This pan is the lower half of a floor panel for dry rooms: it stands on four flat pedestal heads, 100 mm square and centred on the corners of a 609.6 mm grid, and holds up a flat steel sheet, 609.3 mm square and 2.5 mm thick, whose underside lies 31.5 mm above the heads. A 6.35 mm screw passes through each corner, at 550.6 mm pitch, inside a sleeve 16 mm across whose lower end, 2.5 mm above the heads, has an 82° conical seat opening to 14 mm; stringers 20 mm wide, settable from 25 to 33 mm above the heads, may run under the edges. With the sheet fixed on, it must take 6.67 kN on a 25 mm foot anywhere, sagging 2.5 mm at most and keeping a permanent set of 0.25 mm at most, and the closed hollow is later dipped and oven-dried; 100,000 a year are needed, each under 10 kg.

The sheet needs support all over, and the load must reach four corners. One pressing in 2 mm DC01 does both: blanked, drawn in stages, then pierced. Drawing leaves the lip's edge uneven, so the lip stays 15 mm wide until the sheet is spot welded on; one die then trims both to 609.3 mm square, as programmed here.

- **Field:** 8 × 8 domes at 66.5 mm pitch, 22 mm high, with 14 mm flat crowns for spot welds. They leave the sheet gaps of 52.5 mm along a row and 80 mm diagonally.
- **Edge:** a wall with 2° of draft and a channel 7.5 mm below the field form a beam with the sheet. The lip has 10.6 mm of flat for welds and stringers, 29.5 mm above the heads.
- **Corners:** the channel widens into pads on the heads. Each is coned inward at 82° to centre its sleeve, with an 8 mm screw hole.
- **Bath:** four 5 mm holes drain and vent the hollow, clear of the heads.

A line over the domes grows 30%, so the dies need a try-out. DC01 can yield at 140 MPa, so the order should ask for 220 MPa to protect the edges.

The part in FreeCAD (millimetres):

```python
"""Bottom pan."""

import FreeCAD as App
import Part
from FreeCAD import Vector
from math import cos, radians, sin, sqrt, tan

GRID = 609.6
SIDE = GRID - 0.3  # bare; coated and at its upper limit, the panel stays inside the grid
HEIGHT = 34
TOP_T = 2.5
PAN_T = 2
PAN_H = HEIGHT - TOP_T
LIP_H = PAN_H - PAN_T
CORNER_R = 1.5
LIP = 12.7
LIP_BEND_R = 2
WELL = GRID - 2 * LIP
WELL_R = 16
DRAFT = 2
INNER_BEND_R = 3
OUTER_BEND_R = INNER_BEND_R + PAN_T
CHANNEL_W = 20  # edge beam, whose corners stand on the pedestal heads
FIELD = WELL - 2 * CHANNEL_W
DOMES = 8
DOME_PITCH = 66.5
DOME_SPAN = (DOMES - 1) * DOME_PITCH
DOME_H = 22
DOME_SLOPE = 58
DOME_CAP_R = 12
DOME_FOOT_R = 10
CROWN_D = 14  # flat that takes the spot weld and shortens the top sheet's span
FIELD_R = (FIELD - DOME_SPAN) / 2
STEP_H = LIP_H - DOME_H  # dome field over the channel's floor
STEP_DRAFT = 20
BEAD_R = 3  # bead along each channel, which takes up slack and keeps its floor straight
BEAD_H = 1
BEAD_ROOT_R = 4
BEAD_AT = (WELL - CHANNEL_W) / 2 - PAN_T
DRAIN_D = 5  # lets the phosphate bath and oven air out of the hollow
DRAIN_Y = DOME_SPAN / 2 + 3 * DRAIN_D
DRAINS = [(BEAD_AT, DRAIN_Y), (-DRAIN_Y, BEAD_AT), (-BEAD_AT, -DRAIN_Y), (DRAIN_Y, -BEAD_AT)]
HOLE_D = 8
HOLE_EDGE = 29.5
HOLE_PITCH = GRID - 2 * HOLE_EDGE
CORNERS = [(x * HOLE_PITCH / 2, y * HOLE_PITCH / 2) for x in (-1, 1) for y in (-1, 1)]
CONE_D = 13  # the pan is coned inward under each sleeve
CONE_ANGLE = 82
CONE_SLOPE = tan(radians(CONE_ANGLE / 2))
CONE_ROOT_R = 3
PAN_FLAT_D = 10.4  # end of the pan's cones, for the piercing punch
BASE = 20  # depth of the body under the pan's skin

ORIGIN = Vector(0, 0, 0)
X_AXIS = Vector(1, 0, 0)
Z_AXIS = Vector(0, 0, 1)


def level(body, z):
    """The flat face at height z."""
    for face in body.Faces:
        if isinstance(face.Surface, Part.Plane) and abs(face.Surface.Axis.z) > 0.999:
            if abs(face.CenterOfMass.z - z) < 0.01:
                return face
    raise ValueError("no flat face at this height")


def rim(body, z):
    """The inner edges of the flat face at height z."""
    face = level(body, z)
    outer = face.OuterWire
    return [edge for wire in face.Wires if not wire.isSame(outer) for edge in wire.Edges]


def rounded_frustum(side, radius, height, draft):
    """A square block on z = 0 with rounded corners, which narrows upward."""
    inset = height * tan(radians(draft))
    half = side / 2
    core = half - radius
    points = [
        Vector(-half, -core, 0),
        Vector(half, -core, 0),
        Vector(half - inset, -core, height),
        Vector(-half + inset, -core, height),
        Vector(-half, -core, 0),
    ]
    bar = Part.Face(Part.makePolygon(points)).extrude(Vector(0, 2 * core, 0))
    corner = Part.makeCone(radius, radius - inset, height, Vector(core, core, 0), Z_AXIS, 90)
    parts = [bar.rotated(ORIGIN, Z_AXIS, 90)]
    parts += [corner.rotated(ORIGIN, Z_AXIS, angle) for angle in (0, 90, 180, 270)]
    return bar.fuse(parts).removeSplitter()


def cone(skin):
    """A corner cone with a rounded root and a flat end."""
    tip_h = (CONE_D - PAN_FLAT_D) / 2 / CONE_SLOPE
    shift = skin * tan(radians(45 - CONE_ANGLE / 4))
    base = Part.makeCylinder(CONE_D, BASE + skin, Vector(0, 0, -BASE))
    tip = Part.makeCone(CONE_D / 2 + shift, PAN_FLAT_D / 2 + shift, tip_h, Vector(0, 0, skin))
    part = base.fuse(tip)
    return part.makeFillet(CONE_ROOT_R - skin, rim(part, skin))


def dome(skin):
    """One dome on z = 0: a flat crown, a round cap, a straight flank and a blend into the field."""
    slope = radians(DOME_SLOPE)
    straight = (DOME_H - (DOME_CAP_R + DOME_FOOT_R) * (1 - cos(slope))) / sin(slope)
    cap_r = DOME_CAP_R + skin
    foot_r = DOME_FOOT_R - skin
    foot_x = CROWN_D / 2 + (cap_r + foot_r) * sin(slope) + straight * cos(slope)

    def cap(angle):
        return Vector(CROWN_D / 2 + cap_r * sin(angle), 0, DOME_H - cap_r * (1 - cos(angle)))

    def foot(angle):
        return Vector(foot_x - foot_r * sin(angle), 0, foot_r * (1 - cos(angle)))

    top = Vector(0, 0, DOME_H)
    profile = Part.Wire([
        Part.LineSegment(ORIGIN, top).toShape(),
        Part.LineSegment(top, cap(0)).toShape(),
        Part.Arc(cap(0), cap(slope / 2), cap(slope)).toShape(),
        Part.LineSegment(cap(slope), foot(slope)).toShape(),
        Part.Arc(foot(slope), foot(slope / 2), foot(0)).toShape(),
        Part.LineSegment(foot(0), ORIGIN).toShape(),
    ])
    return Part.Face(profile).revolve(ORIGIN, Z_AXIS, 360)


def bead(skin):
    """A round-ended bead along x, with a rounded root."""
    r = BEAD_R + skin
    end = DOME_SPAN / 2
    mid = r / sqrt(2)
    z = BEAD_H - BEAD_R
    left, right = Vector(-end - r, 0, z), Vector(end + r, 0, z)
    left_top, right_top = Vector(-end, r, z), Vector(end, r, z)
    profile = Part.Wire([
        Part.Arc(left, Vector(-end - mid, mid, z), left_top).toShape(),
        Part.LineSegment(left_top, right_top).toShape(),
        Part.Arc(right_top, Vector(end + mid, mid, z), right).toShape(),
        Part.LineSegment(right, left).toShape(),
    ])
    ridge = Part.Face(profile).revolve(Vector(0, 0, z), X_AXIS, 180)
    base = Part.makeBox(DOME_SPAN + 4 * BEAD_R, 4 * BEAD_R, BEAD_R + skin,
                        Vector(-end - 2 * BEAD_R, -2 * BEAD_R, -BEAD_R))
    part = base.fuse(ridge).removeSplitter()
    return part.makeFillet(BEAD_ROOT_R - skin, rim(part, skin))


def pan_form(skin, side=SIDE):
    """All that lies under one skin of the pan: 0 is its underside, PAN_T its inside."""
    lip_z = LIP_H + skin
    shift, step_shift = (skin * tan(radians(45 - angle / 2)) for angle in (DRAFT, STEP_DRAFT))
    form = Part.makeBox(side, side, BASE + lip_z, Vector(-side / 2, -side / 2, -BASE))
    form = form.makeFillet(CORNER_R, [edge for edge in form.Edges if edge.BoundBox.ZLength > BASE])
    # Well
    well = rounded_frustum(WELL - 2 * shift, WELL_R - shift, LIP_H, DRAFT)
    well = well.rotated(ORIGIN, X_AXIS, 180).translated(Vector(0, 0, lip_z))
    form = form.cut(well)
    form = form.makeFillet(LIP_BEND_R + skin, rim(form, lip_z))
    # Raised field, which leaves the channel and its corner pads
    field = rounded_frustum(FIELD + 2 * step_shift, FIELD_R + step_shift, STEP_H, STEP_DRAFT)
    form = form.fuse(field.translated(Vector(0, 0, skin))).removeSplitter()
    form = form.makeFillet(OUTER_BEND_R - skin, level(form, skin).Edges)
    form = form.makeFillet(INNER_BEND_R + skin, level(form, STEP_H + skin).Edges)
    # Corner cones, beads and domes
    one_cone = cone(skin)
    one_bead = bead(skin).translated(Vector(0, BEAD_AT, 0))
    one_dome = dome(skin).translated(Vector(-DOME_SPAN / 2, -DOME_SPAN / 2, STEP_H + skin))
    cones = [one_cone.translated(Vector(x, y, 0)) for x, y in CORNERS]
    beads = [one_bead.rotated(ORIGIN, Z_AXIS, angle) for angle in (0, 90, 180, 270)]
    domes = [
        one_dome.translated(Vector(i * DOME_PITCH, j * DOME_PITCH, 0))
        for i in range(DOMES)
        for j in range(DOMES)
    ]
    return form.fuse(cones).fuse(beads).fuse(domes).removeSplitter()


holes = [Part.makeCylinder(HOLE_D / 2, 2 * HEIGHT, Vector(x, y, -HEIGHT)) for x, y in CORNERS]
drains = [Part.makeCylinder(DRAIN_D / 2, 2 * HEIGHT, Vector(x, y, -HEIGHT)) for x, y in DRAINS]

result = pan_form(PAN_T).cut(pan_form(0)).cut(holes + drains).removeSplitter()
Part.show(result)
```
